- Stiffens the thin floor pan of a wheeled arcade cabinet across each pair of castors. It lies on top of the pan.
- Castor centres are 305 mm left and right of the beam's middle. Each castor has four M6 bolts on a 50 mm square, which also pass through the beam; their hexagon heads are 10 mm across flats.
- The cabinet's posts press on the pan about 75 mm outboard of the castor centres. Each wheel touches the ground 30 mm off its swivel centre, in any direction.
- Load: 900 N at one castor, when the loaded machine rocks on two wheels.
- Room: 704 mm between posts, and 39 mm to each side of the line through the castor centres.
- Dry indoor use; 800 a year.

The worst moment comes when a wheel has swung inward: 900 N × (75 + 30) mm = 94.5 N m. A flat strip 76 mm wide and 2 mm thick has a section modulus of 51 mm³ and would fold at once.

Two flanges turn the same strip into a channel 25 mm high with about 677 mm³. The stress falls to some 140 MPa for the beam alone, and the pan bolted under it takes a share. So the beam is 2 mm DC01, laser-cut with its eight bolt holes, folded twice and powder coated. No die is needed.

At 76 mm wide it fits the room with 1 mm to spare on each side, and the bolt heads' corners stay about 3 mm clear of the inside bends. The length is 700 mm, which leaves 2 mm at each post. The 6.6 mm holes give the castor bolts some play in lining up beam, pan and castor plate.

CAD program (build123d, mm):

```python
"""Castor beam."""

import math
from build123d import *

Y = Vector(0, 1, 0)
Z = Vector(0, 0, 1)
BOTH = (1, -1)
UNDER_FACE = (Align.CENTER, Align.CENTER, Align.MAX)


def facing(way, points):
    """A plane at each point that looks along way: where a screw's head bears, or a hole starts."""
    return [Plane(p, z_dir=way) for p in points]


def grid(a, b, wide, high):
    """The four corners of a hole pattern about (a, b)."""
    return [(a + i * wide / 2, b + k * high / 2) for i in BOTH for k in BOTH]


def polar(length, degrees):
    return Vector(length * math.cos(math.radians(degrees)), length * math.sin(math.radians(degrees)), 0)


BRACKET = 2
CLEAR_M = {2: 2.4, 3: 3.4, 4: 4.5, 5: 5.5, 6: 6.6}
CASTOR_X = 305
CASTOR_HOLES = 50
BEAM_HALF, BEAM_WIDE, BEAM_HIGH = 350, 76, 25


def outline(corners, grow=0):
    """A polygon; a corner's third number is its radius."""
    with BuildSketch() as sketch:
        Polygon(*[c[:2] for c in corners], align=None)
        for a, b, *radius in corners:
            if radius:
                fillet(sketch.vertices().sort_by_distance((a, b, 0))[0], radius[0])
        if grow:
            offset(amount=grow, kind=Kind.INTERSECTION)
    return sketch.sketch.face()


def rectangle(a0, b0, a1, b1, radius=0):
    return outline([(a, b, radius) if radius else (a, b) for a, b in ((a0, b0), (a1, b0), (a1, b1), (a0, b1))])


def window(at, size, radius=1):
    return rectangle(at[0] - size[0] / 2, at[1] - size[1] / 2, at[0] + size[0] / 2, at[1] + size[1] / 2, radius)


def pad(plane, face, amount, mode=Mode.ADD):
    """Extrudes a face, drawn in the plane's coordinates, along the plane's normal."""
    extrude(plane * face, amount, dir=plane.z_dir, mode=mode)


def cut(plane, face, amount):
    pad(plane, face, amount, Mode.SUBTRACT)


def holes(seats, diameter, depth, start=0):
    """Round holes, from start below each seat to depth below it."""
    with Locations(*[p.offset(-start) for p in seats]):
        Cylinder(diameter / 2, depth - start, align=UNDER_FACE, mode=Mode.SUBTRACT)


def flange(start, end, out, up, length, thick, angle=90):
    """Folds a flange up from a sheet's edge, with an inner radius of one thickness and a relief at each end.
    start to end is the outer corner line, out points over the edge, and length is measured outside."""
    start, end = Vector(start), Vector(end)
    if (end - start).dot(out.cross(up)) < 0:
        start, end = end, start
    plane, span = Plane(start, x_dir=out, z_dir=out.cross(up)), (end - start).length
    setback, relief = 2 * thick * math.tan(math.radians(angle / 2)), 2.5 * thick
    cut(plane, rectangle(-setback, 0, 0, thick), span)
    for at in (-relief, span):
        cut(plane.offset(at), rectangle(-setback - thick / 2, 0, 0, thick), relief)
    centre, tip = Vector(-setback, 2 * thick), polar(length, angle)
    with BuildSketch() as section:
        with BuildLine():
            outer = CenterArc(centre, 2 * thick, -90, angle)
            inner = CenterArc(centre, thick, -90, angle)
            Polyline(outer @ 1, tip, tip + polar(thick, angle + 90), inner @ 1)
            Line(inner @ 0, outer @ 0)
        make_face()
    pad(plane, section.sketch.face(), span)


with BuildPart() as beam:
    pad(Plane.XY, window((0, 0), (2 * BEAM_HALF, BEAM_WIDE), 0), BRACKET)
    for s in BOTH:
        flange((-BEAM_HALF, s * BEAM_WIDE / 2, 0), (BEAM_HALF, s * BEAM_WIDE / 2, 0), s * Y, Z, BEAM_HIGH, BRACKET)
    holes(facing(-Z, [(*p, 0) for s in BOTH for p in grid(s * CASTOR_X, 0, CASTOR_HOLES, CASTOR_HOLES)]), CLEAR_M[6], BRACKET)

result = beam.part
```
